One of two side walls that carry the gears and fingers of a prosthetic hand. Positions are (x, z) in mm from the middle of its foot edge.

- Finger axle: 4.98 mm spigot, 2.8 long, at (−16, 60.9); about 500 N.
- Countershaft bush: 9.04 mm, 2.5 long, at (−6.7, 40.1), entering from inside and standing 0.3 proud; about 450 N.
- Bearing plug from outside at (0, 25): 9.98 mm body, 2 long, under an 11.7 mm flange, 1 thick, that ends flush.
- Housing dowels, 2.01 mm, at (10.4, 31) and (0, 13).
- M2 cover screws at (0, 36.5) and (±10, 19.25). The lower two go on into the housing; a gear runs behind the first.
- Two lugs outside, 10 mm wide, with M3 clearance holes at (±14.5, 4.3).
- A finger sleeve sweeps all beyond a line 7 mm from the axle, facing 59 to 109 degrees from +x.
- A gear guard is fitted to the back edge.

Light matters. Yearly need: 800.

Plug body and flange add up to 3 mm, so the plate is 3 mm sheet. 7075-T6 keeps it light and takes threads well. The outline is laser-cut; bores and bush seat are then milled from the inner face in one clamping, because the gears' centre distances depend on them. The recess for the plug's flange, 12 mm across and 1 mm deep, opens outward and takes a second clamping; the flange has 0.15 mm of room all round, so this one needn't be as exact.

- The ear round the axle has a 5.2 mm radius. That stays inside the sleeve's 7 mm line at every finger angle and leaves 2.7 mm of metal: 500 N / (2 × 2.7 × 3 mm) = 31 MPa. A 10 mm hollow beside it clears the closed finger.
- The bush seat is 2.2 mm deep, which leaves a 0.8 mm floor and lets the bush stand 0.3 mm proud.
- The foot is 39 mm wide, to the lugs' outer edges, and is tapped M3, so no nuts lie inside.
- The upper cover hole is tapped M2, since its screw must end in the plate. The lower two are clearance holes.

The model, in build123d:

```python
"""Near plate. The brief's (x, z) are x and y here; z runs through the plate, from the inner face at z = 0 outward."""

import math
from build123d import *

EDGE = 0.3  # lead-in chamfer
SLIP = 0.02  # a locating fit; the dowels are bought, so their holes are this much wider
BOUGHT_FIT = 0.01  # a bought bush or pin is this much too large for its seat
M2 = 2
M3 = 3
M2_CLEAR = 2.2


def polar(radius, angle, about=(0, 0)):
    return about[0] + radius * math.cos(math.radians(angle)), about[1] + radius * math.sin(math.radians(angle))


SPUR_MODULE, DRIVE_TEETH, WHEEL_TEETH = 0.5, 18, 48
SECTOR_MODULE = 0.8
PINION_TEETH = 10
SECTOR_TEETH = 47
TRAIN_ANGLE = 114
DRIVE = (0, 25)
COUNTER = polar(SPUR_MODULE * (DRIVE_TEETH + WHEEL_TEETH) / 2, TRAIN_ANGLE, DRIVE)
KNUCKLE = polar(SECTOR_MODULE * (PINION_TEETH + SECTOR_TEETH) / 2, TRAIN_ANGLE, COUNTER)
PLATE_T = 3
NEAR_HALF = 19.5
EAR_R = 5.2
NEAR_OUTLINE = [(-NEAR_HALF, 0, 0), (NEAR_HALF, 0, 0), (0.5, 31.3, 19), (0.5, 61.5, -10), (*KNUCKLE, EAR_R), (-25.5, 54.5, -6)]
FOOT_Z = 4.3
NEAR_FOOT_X = 14.5
NEAR_FEET = [(side * NEAR_FOOT_X, FOOT_Z) for side in (-1, 1)]
SPIGOT_D = 5
SHAFT_BUSH_D = 9
SHAFT_BUSH_SEAT = 2.2
DOWEL_D = 2
DOWELS = [polar(12, angle) for angle in (30, 270)]
COVER_SCREWS = [polar(11.5, angle) for angle in (90, 210, 330)]
PLUG_D = 10
PLUG_FLANGE_D = 12
PLUG_FLANGE_T = 1


def contour(steps, bore=False, blind=False, edge=EDGE):
    """(r, z) along a stepped shaft or bore from z = 0, with a chamfer on each corner that stands out."""
    way, points, z = 1 if bore else -1, [], 0
    beyond = [steps[0][0] + 4 * way, *(d for d, _ in steps), 0 if blind else steps[-1][0] + 4 * way]
    for k, (d, step) in enumerate(steps):
        low, high = (max(min(edge, (other - d) * way / 6, step / 4), 0) for other in (beyond[k], beyond[k + 2]))
        points += [(d / 2 + way * low, z), (d / 2, z + low)] if low else [(d / 2, z)]
        z += step
        points += [(d / 2, z - high), (d / 2 + way * high, z)] if high else [(d / 2, z)]
    return points


def half_section(points):
    """What lies between a contour and the z axis, to be revolved."""
    with BuildSketch(Plane.XZ) as sketch:
        Polygon((0, points[0][1]), *points, (0, points[-1][1]), align=None)
    return sketch.sketch


def outline(circles):
    """The face whose edge runs round these circles like a belt."""
    runs = []
    for (x0, y0, r0), (x1, y1, r1) in zip(circles, [*circles[1:], circles[0]]):
        normal = math.degrees(math.atan2(y1 - y0, x1 - x0) - math.acos((r0 - r1) / math.hypot(x1 - x0, y1 - y0)))
        runs.append((polar(r0, normal, (x0, y0)), polar(r1, normal, (x1, y1))))
    with BuildSketch() as sketch:
        with BuildLine():
            for k, (start, end) in enumerate(runs):
                run = Line(start, end)
                if circles[(k + 1) % len(circles)][2]:
                    TangentArc(end, runs[(k + 1) % len(runs)][0], tangent=run % 1)
        make_face()
    return sketch.sketch


def at_drive(point):
    return DRIVE[0] + point[0], DRIVE[1] + point[1]


def bush_seat():
    """The room for a countershaft bush, from z = 0 inward."""
    with BuildPart() as room:
        revolve(half_section(contour([(SHAFT_BUSH_D, SHAFT_BUSH_SEAT)], bore=True, blind=True)))
    return room.part


with BuildPart() as plate:
    extrude(outline(NEAR_OUTLINE), PLATE_T, dir=(0, 0, 1))
    with Locations(Location((*KNUCKLE, 0), (180, 0, 0))):
        CounterSinkHole(SPIGOT_D / 2, SPIGOT_D / 2 + EDGE, counter_sink_angle=90)
    with Locations((*DRIVE, PLATE_T)):  # for the plug
        CounterBoreHole(PLUG_D / 2, PLUG_FLANGE_D / 2, PLUG_FLANGE_T)
    with Locations(COUNTER):
        add(bush_seat(), mode=Mode.SUBTRACT)
    with Locations(*map(at_drive, DOWELS)):
        Hole((DOWEL_D + BOUGHT_FIT + SLIP) / 2)
    with Locations(*NEAR_FEET):
        Hole(M3 / 2)
    with Locations(at_drive(COVER_SCREWS[0])):
        Hole(M2 / 2)
    with Locations(*map(at_drive, COVER_SCREWS[1:])):
        Hole(M2_CLEAR / 2)

result = plate.part
```
